In a flooded outer-rotor motor, this part joins can, shaft and propeller. Heights are from the motor's mounting face.

- Can: Ø35 outside, Ø32 bore, ending at 37.2 mm.
- Fourteen magnets, evenly spaced, 5.2 mm wide, between Ø28.8 and Ø32, end at 33 mm. This part sets their angle and height.
- Shaft: Ø6.015, with a Ø8 collar bearing at 36.8 mm and two flats, 5.2 mm across, from 37.5 to 41.8 mm, for M3 × 5 set screws.
- Propeller hub: up to Ø20, seats at 42 mm, with two 3 mm pegs on a 14 mm circle.
- The fixed stator inside is Ø28 and reaches 36.3 mm.
- Water must flow through and drain. The rotor needs a place for balancing putty.
- Loads: 0.49 N m, 30 N either way, 2 kN from the hub's nut; 6,960 rpm. Salt water. At most 16 g.
- 2,000 a year.

Steel would weigh about 36 g here, so the cap is 6061-T6, turned from bar, milled, drilled and anodised. Spigot and shaft bore are turned in one holding, which keeps the can true to the shaft.

The spigot is Ø32.03 and the shaft bore Ø6, for presses of 0.03 and 0.015 mm. Fourteen pockets 5.3 mm wide leave fingers 1.5 mm long between the magnets, tapered at their tips to lead them in.

The web is 5.2 mm thick, which takes the set screws' 3.2 mm holes, and it clears the stator by 0.5 mm. The two peg holes carry 0.49 / 0.014 = 35 N each. They are drilled to 3.2 mm, because the shaft already centres the hub: holes of 3 mm would leave the 3 mm pegs no play, and hubs would jam or not go on.

Six 4 mm water holes lie on a 24 mm circle. Their inner edges are at radius 10 mm, so the largest hub leaves them open. A groove 1.6 mm wide and 0.7 mm deep inside the skirt holds the putty, so it can't be flung off.

CAD program (build123d, mm):

```python
"""End cap."""

from build123d import *

BODY_D = 35
BODY_L = 42
BASE_L = 8.8
RUN_GAP = 0.4
CAN_L = 28
CAN_Z = BASE_L + RUN_GAP
CAP_Z = CAN_Z + CAN_L
RIM_CHAMFER = 0.9
EDGE_BREAK = 0.1
LEAD_IN = 0.3
M3 = 3
TUBE_TOP = 35
CORE_Z = 13
POLES = 14
CAN_BORE = 32
SPIGOT_D = CAN_BORE + 0.03  # pressed in with retaining compound
MAGNET_L, MAGNET_W = 20, 5.2
MAGNET_BORE = 28.8  # 0.65 from the stator's iron, which lies 0.25 under its surface
MAGNET_Z = CORE_Z
MAGNET_PLAY = 0.1
FINGER_L = 1.5
FINGER_LEAD_IN = 0.4
TRIM_W, TRIM_DEPTH, TRIM_OFF = 1.6, 0.7, 1.2  # a groove for balancing putty, above the magnets
WATER_HOLES, WATER_D, WATER_PCD = 6, 4, 24  # clear of a hub of up to 20 across
DRIVE_HOLES, DRIVE_D, DRIVE_PCD = 2, 3.2, 14  # take the 3 mm pegs of the propeller's hub with 0.2 of play, as the shaft centres it; so it is driven both ways
SET_Z = 39.2
SET_HOLE_D = 3.2
SET_THREAD_R = 8.5
CAP_BORE = 6  # the thread passes through it untouched
SHIM_T = 0.2
COLLAR_L = 1.6
COLLAR_Z = TUBE_TOP + SHIM_T
WEB_Z = COLLAR_Z + COLLAR_L
SKIRT_Z = MAGNET_Z + MAGNET_L
CAP_TRIM_Z = SKIRT_Z + TRIM_OFF


def half_section(*points):
    """Sketch of (radius, z) points, to be revolved about the axis."""
    with BuildSketch(Plane.XZ) as section:
        with BuildLine():
            Polyline(*points, close=True)
        make_face()
    return section.sketch


def magnet_pockets(tips, way):
    """The gaps between the locating fingers, whose tips lie at z = tips and point along way (1 or -1)."""
    half, floor, throat = (MAGNET_W + MAGNET_PLAY) / 2, tips - way * FINGER_L, tips - way * FINGER_LEAD_IN
    flank = [(half, floor), (half, throat), (half + FINGER_LEAD_IN, tips)]
    with BuildPart() as pocket:
        with BuildSketch(Plane.YZ.offset((CAN_BORE + MAGNET_BORE) / 4)):
            with BuildLine():
                Polyline(*flank, *((-y, z) for y, z in reversed(flank)), close=True)
            make_face()
        extrude(amount=(CAN_BORE - MAGNET_BORE) / 2, both=True)
    return [Rot(0, 0, k * 360 / POLES) * pocket.part for k in range(POLES)]


def trim_groove(z):
    """Half section of a groove for balancing putty in the rotor's bore, from z upward."""
    bore = MAGNET_BORE / 2
    return half_section((bore, z), (bore + TRIM_DEPTH, z), (bore + TRIM_DEPTH, z + TRIM_W), (bore, z + TRIM_W))


r, spigot, skirt, bore, tips = BODY_D / 2, SPIGOT_D / 2, MAGNET_BORE / 2, CAP_BORE / 2, SKIRT_Z - FINGER_L
with BuildPart() as cap:
    revolve(half_section(
        (bore + LEAD_IN, WEB_Z), (skirt, WEB_Z), (skirt, tips), (spigot - LEAD_IN, tips), (spigot, tips + LEAD_IN),
        (spigot, CAP_Z), (r - EDGE_BREAK, CAP_Z), (r, CAP_Z + EDGE_BREAK),
        (r, BODY_L - RIM_CHAMFER), (r - RIM_CHAMFER, BODY_L), (bore + LEAD_IN, BODY_L), (bore, BODY_L - LEAD_IN), (bore, WEB_Z + LEAD_IN)), Axis.Z)
    revolve(trim_groove(CAP_TRIM_Z), Axis.Z, mode=Mode.SUBTRACT)
    add(magnet_pockets(tips, -1), mode=Mode.SUBTRACT)
    with BuildSketch(Plane.XY.offset(WEB_Z)):
        with PolarLocations(WATER_PCD / 2, WATER_HOLES, 180 / WATER_HOLES):
            Circle(WATER_D / 2)
        with PolarLocations(DRIVE_PCD / 2, DRIVE_HOLES, 180 / DRIVE_HOLES):
            Circle(DRIVE_D / 2)
    extrude(amount=BODY_L - WEB_Z, mode=Mode.SUBTRACT)
    for side in (1, -1):
        with Locations(Plane((side * r, 0, SET_Z), z_dir=(side, 0, 0))):
            CounterBoreHole(M3 / 2, SET_HOLE_D / 2, r - SET_THREAD_R, depth=r)

result = cap.part
```
